Three gas burners, about 1 kg each, hang on this panel inside a broiler's tower. 1,500 panels a year; it runs at about 200 °C.

Datum: the tower's centreline, front plane and underside; x right, y back, z up.

- Panel face at y 65, between floor and top plates at z 1 and 589.
- Burner centres at z 105, 275 and 445. Each goes in from the front and has a 198 × 169 mm flange with four M4 screws at x ±44 and ±78 mm vertically.
- Behind the flange each body is 188.6 × 135.6 mm, and an air tube reaches x 96.5.
- Injector holders, with M12 threads, seat on a face at x 125, axis y 93.5, z 97, 267 and 437. They arrive from behind as one welded and screwed assembly.
- That assembly's bracket takes one M4 screw at x 125, y 80, z 486.
- Heat shields weld to the front at x ±100.
- Nobody can reach behind the panel to hold a nut.

Burners and injectors must line up, so one folded sheet locates both. It is 1 mm stainless 430, laser cut, with the right flange turned back 43.5 mm to carry the injectors and the left one 14 mm for stiffness.

Each window is 194 × 141 mm. The width comes from the air tube: at x 96.5 it passes the window's edge by 0.5 mm. The flange still covers the opening by 2 mm at the sides and 14 mm above and below, where the screws are. Between windows 29 mm of sheet remains.

The injector holders come from behind as a set, so their seats are slots open to the flange's rear edge, 12.4 mm wide for the M12 noses. Round holes would mean threading three holders in sideways at once.

With no access behind, the threads must be part of the panel. Thirteen 5.4 mm holes take clinched M4 nuts.

The model, in OpenSCAD:

```openscad
// Burner panel. Carries the burners in its windows, and the injectors and the manifold's bracket on its right flange.

$fn = 96;
eps = 0.01;

SHEET = 1;
PLATE = 2;
BUSH_HOLE = 12.4;
CLINCH_HOLE = 5.4;  // hole of the M4 self-clinching nuts
TOWER_H = 590;
PANEL_Y = 65;
LAP = 14;
BURNER_PITCH = 170;
FIRST_BURNER = 105;
BURNER_Z = [for (i = [0:2]) FIRST_BURNER + i * BURNER_PITCH];
SEAT = [187, 134];
BURNER_HOLES = [for (x = [-44, 44], y = [-78, 78]) [x, y]];
MIXER_DROP = 8;
MIXER_BACK = 28.5;
TAP_Z = [for (z = BURNER_Z) z - MIXER_DROP];
JET_Y = PANEL_Y + MIXER_BACK;
JET_WALL = 125;
MANIFOLD_Y = 78;
MANIFOLD_Z = SHEET + PLATE;
MANIFOLD_L = 467;
BRACKET_Z = MANIFOLD_Z + MANIFOLD_L;
BRACKET_HOLE = 16;

BURNER_SCREWS = [for (z = BURNER_Z, h = BURNER_HOLES) [h[0], z + h[1]]];
BRACKET_SCREWS = [[MANIFOLD_Y + 2, BRACKET_Z + BRACKET_HOLE]];

// Points of a quarter arc about c, from angle a to angle b
function arc(c, r, a, b) =
    let (n = $fn / 4)
    [for (i = [0:n]) let (t = a + (b - a) * i / n) c + r * [cos(t), sin(t)]];

// Cuts a profile, drawn in x and z, through the front sheet
module front() {
    translate([0, PANEL_Y + SHEET + eps, 0])
        rotate([90, 0, 0])
            linear_extrude(SHEET + 2 * eps)
                children();
}

// Cuts a profile, drawn in y and z, through the right flange
module right() {
    translate([JET_WALL - SHEET - eps, 0, 0])
        rotate([90, 0, 90])
            linear_extrude(SHEET + 2 * eps)
                children();
}

module panel() {
    bend_l = [-JET_WALL + 2 * SHEET, PANEL_Y + 2 * SHEET];
    bend_r = [JET_WALL - 2 * SHEET, PANEL_Y + 2 * SHEET];

    translate([0, 0, SHEET])
        linear_extrude(TOWER_H - 2 * SHEET)
            polygon(concat(
                [[-JET_WALL, PANEL_Y + LAP]],
                arc(bend_l, 2 * SHEET, 180, 270),
                arc(bend_r, 2 * SHEET, 270, 360),
                [[JET_WALL, JET_Y + 15], [JET_WALL - SHEET, JET_Y + 15]],
                arc(bend_r, SHEET, 360, 270),
                arc(bend_l, SHEET, 270, 180),
                [[-JET_WALL + SHEET, PANEL_Y + LAP]]
            ));
}

module windows() {
    front()
        for (z = BURNER_Z)
            translate([0, z])
                offset(r = 10)
                    square([SEAT[0] + 7 - 20, SEAT[1] + 7 - 20], center = true);
}

module slots() {
    right()
        for (z = TAP_Z)
            hull()
                for (dy = [-15, 15])
                    translate([JET_Y + 15 + dy, z])
                        circle(d = BUSH_HOLE);
}

module burner_holes() {
    front()
        for (p = BURNER_SCREWS)
            translate(p)
                circle(d = CLINCH_HOLE);
}

module bracket_holes() {
    right()
        for (p = BRACKET_SCREWS)
            translate(p)
                circle(d = CLINCH_HOLE);
}

difference() {
    panel();
    windows();
    slots();
    burner_holes();
    bracket_holes();
}
```
